A levelling head is built on a channel folded from 6 mm aluminium, open below, 200 mm wide and 125 mm high outside, with 9 mm inside bend radii. It needs a plate at each end to keep concrete out, and one behind each of two brackets on the rear flange, which pass on a vibrator's push and pull of 1 kN each at 60 Hz. Each bracket is 110 mm wide and held by two M10 bolts, 39 mm either side of its middle and 82 mm below the channel's top; 160 plates are needed a year, all the same if possible.

One shape can do both jobs if it fills the channel's section. The plate is 188 mm wide and 119 mm high, the inside of the channel, and its two upper corners are rounded to 10 mm so that they clear the 9 mm bends.

Behind a bracket it ties the rear flange to the top and the front flange. Without it, a 110 mm width of the flange is a 6 mm thick cantilever, and 1 kN at 82 mm would move it by about 1.3 mm, sixty times a second. The plate stands midway between the bracket's two bolts, where their nuts can still be reached.

It is laser-cut from 5 mm sheet in the channel's own alloy and TIG welded in. It needs no holes.

CAD program (build123d, mm):

```python
"""Plough rib."""

import functools
from build123d import *

piece = functools.cache
PLOUGH_W = 200
PLOUGH_H = 125
PLOUGH_T = 6
PLOUGH_R = 9
RIB_T = 5


def channel_end(width, height, r):
    """The outline of a plate that fills a folded channel, about the middle of its top edge."""
    with BuildSketch() as outline:
        Rectangle(width, height, align=(Align.CENTER, Align.MAX))
        fillet(outline.vertices().group_by(Axis.Y)[-1], r + 1)
    return outline.sketch


@piece
def make_plough_rib():
    """Closes each end of the channel. One more backs each bracket, so that the vibrator cannot bend the rear flange to and fro."""
    with BuildPart() as rib:
        extrude(channel_end(PLOUGH_W - 2 * PLOUGH_T, PLOUGH_H - PLOUGH_T, PLOUGH_R), amount=RIB_T)
    return rib.part


result = make_plough_rib()
```
